Between a spray gun's air inlet and the pressure regulator below it sits a short tube that a loose G1/4 nut pulls against the gun. Measured down from the inlet's end face, the gun offers a 60 degree inner cone, 10 mm wide at the face and 7 mm at 2.6 mm depth; the nut's thread is bored 11.8 mm, and its lip, with a 10 mm bore, lies from 3.2 to 8 mm below the face; and the regulator's parallel Rp1/8 port starts at 10 mm. The tube carries air at up to 7 bar, a spanner may tighten the nut to 15 Nm, and 30,000 are made each year.

The seal is metal to metal, so the tube is brass, turned from round bar: soft enough to bed into the inlet's cone and easy to thread.

Its nose is a matching 60 degree cone, followed by an 11.6 mm collar for the nut to pull on. Behind the collar the tube is 9.9 mm, so the nut slips on from the regulator's end and turns freely. An R1/8 taper thread, 6.5 mm long, goes into the regulator with tape.

Once the nut is on there is no room for an outside hexagon. So the bore takes a 5 mm key along its whole length, and air flows through the same hole.

15 Nm gives roughly 15 / (0.2 x 0.0132) = 5.7 kN. The collar shears at about 66 MPa, but its 27 mm² face bears 210 MPa, which needs hard-drawn bar.

CAD program (FreeCAD, mm):

```python
"""Swivel tail. z runs down, away from the gun; the inlet's end face is at z = 15."""

import math

import FreeCAD as App
import Part
from FreeCAD import Vector

G18 = 9.73
WRENCHED = 1.5  # a taper thread is drawn so far past hand-tight


def taper(d, tip, end, gauge):
    """Corners of an ISO 7 taper thread, 1 in 16, that has its nominal diameter at gauge from its tip."""
    way, small = (1 if end > tip else -1), d - gauge / 16
    return [(small - 1.6, tip), (small + 0.8 / 16, tip + way * 0.8), (small + abs(end - tip) / 16, end)][::way]


NUT_AT = 7.5
NUT_FLOOR = 10.7
REGULATOR_AT = 47.5
OUTLET_X = 22.5
R18_GAUGE = 4
TAIL_KEY_AF, TAIL_Z = 5.1, (12.83, REGULATOR_AT - OUTLET_X + R18_GAUGE + WRENCHED)  # takes a 5 mm key
TAIL_THREAD = taper(G18, TAIL_Z[1], TAIL_Z[1] - 6.5, R18_GAUGE)  # R1/8
SWIVEL_TAIL = [
    (7.5, TAIL_Z[0]),
    (10.5, 15.43),
    (11.6, 15.43),
    (11.6, NUT_AT + NUT_FLOOR),
    (TAIL_THREAD[0][0], NUT_AT + NUT_FLOOR),
    *TAIL_THREAD,
]


def plug(corners):
    """A solid of revolution about z through corners (diameter, z), closed on its axis."""
    points = [(0, corners[0][1]), *[(d / 2, z) for d, z in corners], (0, corners[-1][1])]
    points.append(points[0])
    profile = Part.Face(Part.makePolygon([Vector(r, 0, z) for r, z in points]))
    return profile.revolve(Vector(0, 0, 0), Vector(0, 0, 1), 360)


def keyed(corners, across, z0, z1):
    """A turned piece whose bore takes a hexagon key."""
    r = across / 2 / math.cos(math.pi / 6)
    points = [Vector(r * math.cos(i * math.pi / 3), r * math.sin(i * math.pi / 3), z0) for i in range(6)]
    key = Part.Face(Part.makePolygon(points + points[:1])).extrude(Vector(0, 0, z1 - z0))
    return plug(corners).cut(key)


result = keyed(SWIVEL_TAIL, TAIL_KEY_AF, *TAIL_Z)
Part.show(result)
```
